- Job: the bed of a motorized linear stage. It carries two guide rails and both end plates, and bolts to a bench. 200 a year.
- Datum: mounting face (height 0), centreline, mid-length.
- Rails: 250 x 8.3 x 8 mm, undersides at height 14, backs 26 mm each side of centre. M4 threads 29.5 mm from centre, ten at 25 mm pitch.
- End plates: inner faces 258 mm apart; M4 screws at (±43, 7) and (±20.5, 13), 3 mm dowels at (±33, 7).
- Passing above: a 27 mm wide nut carrier down to height 9.8; a table with its underside at 22.5, its own rails down to 14 between 35.7 and 44 mm from centre, and side skirts at 14.5 beyond 44 mm. A fixed 22 mm gearhead and a 9.5 mm lead screw have their axis on the centreline at height 18.
- Mounts: M6 bench threads on a 25 mm grid; columns with M4 holes on a 50 mm square; another table's M4 threads 92 mm apart across.
- Loads: 200 N down, 380 N along, 100 N sideways. Indoors.
- No dies.

The rails need two parallel seats, so the base is milled from 6061-T6 with both seats cut in one clamping. 200 bases are only 52 m of section, and a die is ruled out anyway.

Lands 21.5 mm high back the rails over 7.5 of their 8 mm and stay 1 mm under the table. The outer flanges, at 13.5 mm, clear the table's rails by 0.5 mm and the skirts by 1 mm. Between the lands runs a 28.5 mm channel with a 6 mm floor, 1 mm below the gearhead.

Rail screws come from underneath, with heads sunk 5.5 mm. Four bench screws on 25 x 75 mm sit on 3 mm of floor, so their 6 mm heads end at height 9 and the nut carrier passes 0.8 mm above. M4 threads underneath take a column, and two pocketed flange holes take another table.

Two recessed M6 holes, 170 mm apart in the floor, hold the bare base flat while the rails are set. The base is anodised.

The model, in CadQuery:

```python
"""Base. x across, y along, z the height."""

import cadquery as cq

PITCH = {2: 0.4, 2.5: 0.45, 3: 0.5, 4: 0.7, 6: 1}
CLEAR = {2.5: 2.9, 3: 3.4, 4: 4.5, 6: 6.6}
CBORE_D, CBORE_DEPTH = 7.5, 5.5  # for an M4 cap screw
WIDTH = 100
BASE_L = 258
FLOOR_H, FLANGE_H, SEAT_H, LAND_H = 6, 13.5, 14, 21.5
CHANNEL_W = 28.5
PLATE_SCREWS = [(-43, 7), (-20.5, 13), (20.5, 13), (43, 7)]  # x, height
PLATE_THREAD = 10
DOWELS = [(-33, 7), (33, 7)]  # x, height
DOWEL_D = 3
DOWEL_HOLE = 6
DOWEL_GRIP = 0.02
DOWEL_DRILL = 2.8
RECESS_D, RECESS_MOUTH, RECESS_DEPTH, RECESS_Y = 12.5, 14, 3, 85  # hold the bare base flat while the guides are set
PIN_HOLE_D, PIN_HOLES = 2, [(-12, -82.5), (12, -82.5)]
BENCH_GRID, BENCH_YS, BENCH_CBORE_D = 25, (-12.5, 62.5), 11  # four M6 cap screws beside the lead screw, into a 25 mm breadboard
MOUNT_POCKET_W = 8  # two M4 screws in the flanges stack the stage on another's table
PAIR_W = 18
RAIL_W = 8.3
RAIL_BACK = 3.5
LONG_RAIL_L = 250
RAIL_PITCH = 25
ROLLER_X = 35
LAND_X = ROLLER_X - PAIR_W / 2
LONG_RAIL_X = LAND_X + RAIL_BACK
TABLE_SQUARE = 50
TABLE_CIRCLE = 92
TABLE_THREAD = 8
SIDES = (-1, 1)


def row(count, pitch):
    """Evenly spaced places about zero."""
    return [(k - (count - 1) / 2) * pitch for k in range(count)]


LONG_RAIL_YS = row(LONG_RAIL_L // RAIL_PITCH, RAIL_PITCH)
LONG_RAIL_HOLES = [(s * LONG_RAIL_X, y) for s in SIDES for y in LONG_RAIL_YS]
SQUARE_HOLES = [(x, y) for x in row(2, TABLE_SQUARE) for y in row(2, TABLE_SQUARE)]
SIDE_HOLES = [(x, 0) for x in row(2, TABLE_CIRCLE)]
RECESSES = [(0, s * RECESS_Y) for s in SIDES]
BENCH_HOLES = [(x, y) for x in row(2, BENCH_GRID) for y in BENCH_YS]


def drill_depth(d, thread):
    """A blind tapped hole is drilled three pitches past its thread."""
    return thread + 3 * PITCH[d]


def tapped(part, points, d, thread):
    """A blind tapped hole down from each point of the current workplane."""
    return (
        part.pushPoints(points).hole(d, thread)
        .pushPoints(points).hole(d - PITCH[d], drill_depth(d, thread))
    )


def reamed(part, points, d, depth):
    """A blind dowel hole down from each point of the current workplane."""
    return (
        part.pushPoints(points).hole(d, depth)
        .pushPoints(points).hole(2 * DOWEL_DRILL, depth + 1)
    ) if False else (
        part.pushPoints(points).hole(2 * (d / 2), depth)
        .pushPoints(points).hole(DOWEL_DRILL, depth + 1)
    )


def level(h):
    """A workplane at a height, facing up."""
    return cq.Workplane("XY", origin=(0, 0, h))


half = [(WIDTH / 2, 0), (WIDTH / 2, FLANGE_H), (LAND_X + RAIL_W, FLANGE_H), (LAND_X + RAIL_W, SEAT_H),
        (LAND_X, SEAT_H), (LAND_X, LAND_H), (CHANNEL_W / 2, LAND_H), (CHANNEL_W / 2, FLOOR_H)]
base = (
    cq.Workplane("XZ")
    .polyline(half + [(-x, h) for x, h in reversed(half)]).close()
    .extrude(BASE_L / 2, both=True)
)

underside = cq.Workplane(cq.Plane((0, 0, 0), (1, 0, 0), (0, 0, -1)))
base = base.copyWorkplane(underside).pushPoints(LONG_RAIL_HOLES).cboreHole(CLEAR[4], CBORE_D, CBORE_DEPTH)
base = tapped(base, SQUARE_HOLES, 4, TABLE_THREAD)  # for screws through a column or adapter

base = (
    base.copyWorkplane(level(FLOOR_H))
    .pushPoints(RECESSES).cboreHole(CLEAR[6], RECESS_D, RECESS_DEPTH)
    .edges(cq.selectors.RadiusNthSelector(-1)).edges(">Z").chamfer((RECESS_MOUTH - RECESS_D) / 2)
    .pushPoints(PIN_HOLES).hole(PIN_HOLE_D)
)
base = (
    base.copyWorkplane(level(LAND_H))
    .pushPoints(BENCH_HOLES).cboreHole(CLEAR[6], BENCH_CBORE_D, LAND_H - FLOOR_H + RECESS_DEPTH)
)
base = (
    base.copyWorkplane(level(FLANGE_H))
    .pushPoints(SIDE_HOLES).hole(CLEAR[4])
    .pushPoints([(s * WIDTH / 2, 0) for s in SIDES])
    .slot2D(WIDTH - TABLE_CIRCLE + MOUNT_POCKET_W, MOUNT_POCKET_W)
    .cutBlind(-CBORE_DEPTH)
)

for end in SIDES:
    end_face = cq.Workplane(cq.Plane((0, end * BASE_L / 2, 0), (-end, 0, 0), (0, end, 0)))
    base = tapped(base.copyWorkplane(end_face), PLATE_SCREWS, 4, PLATE_THREAD)
    base = reamed(base, DOWELS, 2 * (DOWEL_D - DOWEL_GRIP) / 2, DOWEL_HOLE)

result = base
```
